- Carries the thumb's push from a pipette's button down to the rod that moves the pistons. Heights are from its lower end.
- It slides and turns in a fixed tube with a 3.2 mm bore. At the 50 µL setting, tube and rod start level, and the tube ends at 84.6 mm.
- The lower end only butts against the piston drive, which turns with the head and comes away with it.
- A collar outside the tube moves with the rod. A 1.5 mm spring pin joins them through slots in the tube, its axis at 29.2 mm.
- A return spring, 3.5 mm inside, surrounds the rod from 84.6 to 108.5 mm.
- The button's stem has a blind socket, 2.9 mm in diameter, from 108.5 to 117.5 mm. It must pass on both push and twist.
- Stroke 13.2 mm, then a 45° twist. Thumb force up to 35 N.
- 15 to 40 °C, handle wiped with 70% ethanol. Yearly need: 5,000.

A plain 3 mm rod, 117.5 mm long, does the whole job. It leaves 0.1 mm all round in the tube and 0.25 mm inside the return spring.

- It is turned from 316L stainless, which needs no coating that could wear off in the bore. The running length is then ground, because it slides at every stroke.
- The top 9 mm is knurled and pressed into the stem's 2.9 mm socket, so that the twist is carried too.
- One 1.5 mm cross-hole, 29.2 mm up, takes the collar's pin. It is the weakest section: about 2.8 mm² remains of 7.1 mm², and 35 N / 2.8 mm² = 13 MPa, far below yield.
- The lower end is flat and joined to nothing, so the head can turn under it and be removed.
- Both ends have 0.2 mm chamfers, which lead the rod into tube and socket.

CAD program (build123d, mm):

```python
"""Plunger rod."""

import math
from build123d import *

BREAK = 0.2
UP = (Align.CENTER, Align.CENTER, Align.MIN)
PISTON_D = 2.5  # ground stainless steel
MM_PER_UL = 4 / (math.pi * PISTON_D**2)
CAM_FLOOR = 1.5
NOSE_H = 11.4
PLATE_T = 1.5
DATUM_Z = 187.6
STAGE = CAM_FLOOR + NOSE_H + PLATE_T
FOLLOWERS = [DATUM_Z - STAGE, DATUM_Z - 2 * STAGE - 9 * MM_PER_UL, DATUM_Z - 3 * STAGE - 9.9 * MM_PER_UL]
TUBE_Z = (111.5, 196.1)
ROD_D = 3
ROD_TOP = 229
PIN_D = 1.5
PIN_RISE = 3.3
COLLAR_L = 5
COLLAR_Z = FOLLOWERS[2] - COLLAR_L
PIN_Z = COLLAR_Z + PIN_RISE

r, length = ROD_D / 2, ROD_TOP - TUBE_Z[0]
with BuildPart() as part:
    Cylinder(r, length, align=UP)
    chamfer(part.edges().filter_by(GeomType.CIRCLE), BREAK)
    with Locations(Plane.YZ * Pos(0, PIN_Z - TUBE_Z[0])):
        Hole(PIN_D / 2, ROD_D)

result = part.part
```
